Therapists swap heads on a robot arm by hand. Design the arm's half of the joint, between force sensor and head. Zero is the sensor's face; distances run toward the head.

- Sensor: 75 mm across, 52 mm pilot recess 3 mm deep, four M5 threads on a 60 mm circle.
- Head: a 72 mm flange with a spigot of 31.94 × 14 mm. In the spigot are a latch hole, 9 mm from the flange, and a cone seat, 8.7 mm from it, 46° apart. A 5.1 mm key hole lies 23 mm off the axis, opposite the middle between those two.
- Contact insert: 20 × 25 mm, with a 27 × 1.5 mm flange whose spring pins meet its twin on the spigot's end. Under the flange a 2 × 3 mm peg, 12 mm off the axis and in line with the key hole, sets its angle.
- A round circuit board, 47 mm, on three 6 mm posts with M2.5 threads, on a 39 mm circle; a keypad's leads arrive from the side.
- A fixed sleeve of 92 mm bore surrounds the part as far as 40 mm.

The latch is an M8x1 plunger, the clamp an M6 thumb screw with a cone point. A sideways knock gives 17 N m. All of it counts against a 5 kg payload. 200 a year.

One turned piece of 6061, 76 mm across, keeps every turned bore on one axis. It weighs about 0.53 kg.

Latch and clamp must lie clear of the sleeve, which ends at 40 mm. They sit at 48 mm, so the head's face is at 57 mm. The clamp's thread lies 0.3 mm nearer the sensor than the head's cone seat, so tightening it draws the head up against the face.

From the head's side comes a 32 mm bore, 17.3 mm deep: 14 mm for the spigot, 3 mm for two contact flanges and 0.3 mm for a gap between them. At 17 mm there would be no gap, and flanges and glue that are 0.1 mm too thick would hold the head 0.1 mm off the face; the insert's spring pins bridge the 0.3 mm. The bore's mouth and the spigot's end have 1 mm chamfers, so 12 mm of the spigot's length takes the 17 N m with roughly 17 / 0.012 = 1.4 kN at its ends. A 5 mm dowel stands 6 mm proud, so the head enters at one angle only.

The insert fills a 20.05 mm bore behind. From the sensor's side a 48 mm pocket holds the board, with an 8 mm hole for the leads. The four M5 heads are sunk 34 mm, so 30 mm screws reach the sensor.

CAD program (build123d, mm):

```python
"""Coupler. z runs toward the head; the sensor's face, the brief's zero, is at z = 110."""

import math
from functools import cache
from typing import NamedTuple
from build123d import *

POST_M = 2.5
FLANGE_Z = 72
SENSOR_H = 38
SENSOR_PCD = 60
SENSOR_PILOT = 52
COUPLER_D, COUPLER_Z, CONTACT_D, LATCH_SEAT, LATCH_FACE_D = 76, 167, 20, 36.5, 14
CONTACT_RISE = 1.5
CONTACT_GAP = 0.3  # between the two contact flanges, so that the head seats on the face; the spring pins bridge it
PEG_D = 2
PEG_L = 3
PEG_R = 12
KEY_D, KEY_L, KEY_PROUD, KEY_R, KEY_ANGLE = 5, 14, 6, 23, 135  # the dowel that lets a head in at one angle only
CLAMP_M = 6
CLAMP_ANGLE = -22
TOOL_BOARD_D, TOOL_BOARD_PCD, KEY_WAY_D, KEY_WAY_ANGLE = 47, 39, 8, 200  # the board in the coupler, and the way of the keypad's leads
ADAPTER_T = 4
ADAPTER_NECK = 5
SPIGOT_D = 32
SPIGOT_L = 14
LATCH_Z = 9
LATCH_ANGLE = -68


def facing(at, way, x=None):
    """A place whose z axis looks along way."""
    return Plane(at, x or ((0, 1, 0) if abs(Vector(way).X) > 0.99 else Vector(1, 0, 0) - Vector(way) * Vector(way).X), way).location


X = Vector(1, 0, 0)
Z = Vector(0, 0, 1)
PITCH = {2: 0.4, 2.5: 0.45, 3: 0.5, 4: 0.7, 5: 0.8, 6: 1, 8: 1.25, 10: 1.5, 12: 1.75}
CLEAR = {2: 2.4, 2.5: 2.9, 3: 3.4, 4: 4.5, 5: 5.5, 6: 6.6, 8: 9, 10: 11, 12: 13}
HEAD = {2: 3.8, 2.5: 4.5, 3: 5.5, 4: 7, 5: 8.5, 6: 10, 8: 13, 10: 16}
POINT = math.tan(math.radians(20))  # of a carbide drill


class Bore(NamedTuple):
    """A hole from "at" along "way": drilled d by depth, then tapped, counterbored, countersunk or reamed."""
    at: Vector
    way: Vector
    d: float
    depth: float
    blind: bool = False
    tap: float = 0
    tap_depth: float = 0
    pitch: float = 0
    sink_d: float = 0
    sink: float = 0
    cone: float = 0
    ream: bool = False
    draft: float = 0


def circle_of(pcd, n, z, start=0):
    return [Vector(pcd / 2, 0, z).rotate(Axis.Z, start + 360 * k / n) for k in range(n)]


def plain(points, way, d, depth, **more):
    return [Bore(Vector(p), Vector(way), d, depth, **more) for p in points]


def clear(points, way, m, depth, sink=0):
    return plain(points, way, CLEAR[m], depth, sink_d=round(HEAD[m] + 0.4, 1) if sink else 0, sink=sink)


def tapped(points, way, m, depth, through=False, pitch=0):
    p = pitch or PITCH[m]
    return plain(points, way, round(m - p, 1 if m > 3 else 2), depth if through else depth + 2 * p, blind=not through, tap=m, tap_depth=depth, pitch=p)


@cache
def hole_shape(d, depth, blind, tap, tap_depth, pitch, sink_d, sink, cone, ream, draft):
    r = d / 2
    mouth = ([(tap / 2, 0), (tap / 2, tap_depth), (r, tap_depth)] if tap else [(sink_d / 2 + sink * math.tan(math.radians(draft)), 0), (sink_d / 2, sink), (r, sink)] if sink
             else [(cone / 2, 0), (r, cone / 2 - r)] if cone else [(r, 0)])
    end = [(r, depth), (0, depth + r * POINT * blind)]
    if tap and not blind:
        mouth, end = mouth[:2], end[1:]
    return Solid.revolve(Face(Wire.make_polygon([(x, 0, z) for x, z in [(0, 0), *mouth, *end]])), 360, Axis.Z)


def drill(holes):
    """Takes the holes out of the part that is being built."""
    add([facing(h.at, h.way) * hole_shape(*h[2:]) for h in holes], mode=Mode.SUBTRACT)


def broken(profile):
    """The corners of a profile of (diameter, z) or (diameter, z, chamfer), as (radius, z)."""
    points, out = [Vector(p[0] / 2, p[1]) for p in profile], []
    for k, p in enumerate(points):
        out += [p + (q - p).normalized() * profile[k][2] for q in (points[k - 1], points[(k + 1) % len(points)])] if len(profile[k]) > 2 else [p]
    return [(p.X, p.Y) for p in out]


def half_section(profile):
    """A turned piece's half section, on the XZ plane."""
    with BuildSketch(Plane.XZ) as half:
        with BuildLine():
            Polyline(*broken(profile), close=True)
        make_face()
    return half.sketch


def rod(d, start, end):
    start, end = Vector(start), Vector(end)
    return Solid.make_cylinder(d / 2, (end - start).length, Plane(facing(start, (end - start).normalized())))


SENSOR_Z = FLANGE_Z + SENSOR_H
LATCH_WAY, CLAMP_WAY, KEY_WAY = [X.rotate(Axis.Z, angle) for angle in (LATCH_ANGLE, CLAMP_ANGLE, KEY_WAY_ANGLE)]
ADAPTER_TOP = -ADAPTER_NECK - ADAPTER_T
CONTACT_L = 2 - ADAPTER_TOP + SPIGOT_L
COUPLER_FLOOR = COUPLER_Z - SPIGOT_L - 2 * CONTACT_RISE - CONTACT_GAP
POCKET_Z = COUPLER_FLOOR - CONTACT_L


def coupler_profile():
    top, pilot, pocket = SENSOR_Z - 2.5, SENSOR_PILOT - 0.04, TOOL_BOARD_D + 1
    return [(pocket, top, 0.3), (pilot, top, 0.5), (pilot, SENSOR_Z), (COUPLER_D, SENSOR_Z, 1), (COUPLER_D, COUPLER_Z, 0.5), (SPIGOT_D, COUPLER_Z, 1), (SPIGOT_D, COUPLER_FLOOR), (CONTACT_D + 0.05, COUPLER_FLOOR, 0.3),
            (CONTACT_D + 0.05, POCKET_Z), (pocket, POCKET_Z)]


def coupler_holes():
    return clear(circle_of(SENSOR_PCD, 4, COUPLER_Z), -Z, 5, COUPLER_Z - SENSOR_Z, sink=COUPLER_Z - SENSOR_Z - 23)


def peg_hole(z, way):
    """Clocks a contact block."""
    return plain(circle_of(2 * PEG_R, 1, z, KEY_ANGLE), way, PEG_D + 0.1, PEG_L + 0.5, blind=True)


def tool_board_posts(z):
    return circle_of(TOOL_BOARD_PCD, 3, z, 90)


def coupler_fittings():
    """For the key and the contact block's peg."""
    key = plain(circle_of(2 * KEY_R, 1, COUPLER_Z, KEY_ANGLE), -Z, KEY_D - 0.02, KEY_L - KEY_PROUD + 0.5, blind=True, ream=True)
    return key + peg_hole(COUPLER_FLOOR, -Z)


def tool_board_threads():
    return tapped(tool_board_posts(POCKET_Z), Z, POST_M, 7.5)


def latch_thread():
    return tapped([LATCH_WAY * LATCH_SEAT + Z * (COUPLER_Z - LATCH_Z)], -LATCH_WAY, 8, LATCH_SEAT - SPIGOT_D / 2 + 1, through=True, pitch=1)


def clamp_thread():
    return tapped([CLAMP_WAY * COUPLER_D / 2 + Z * (COUPLER_Z - LATCH_Z)], -CLAMP_WAY, CLAMP_M, (COUPLER_D - SPIGOT_D) / 2 + 1, through=True)


def key_lead_hole():
    return plain([KEY_WAY * COUPLER_D / 2 + Z * (SENSOR_Z + 6)], -KEY_WAY, KEY_WAY_D, (COUPLER_D - TOOL_BOARD_D) / 2 + 1, cone=KEY_WAY_D + 1.5)


seat = latch_thread()[0].at
with BuildPart() as coupler:
    revolve(half_section(coupler_profile()))
    add(rod(LATCH_FACE_D, seat, seat + LATCH_WAY * 5), mode=Mode.SUBTRACT)
    drill(coupler_holes() + coupler_fittings() + tool_board_threads() + latch_thread() + clamp_thread() + key_lead_hole())

result = coupler.part
```
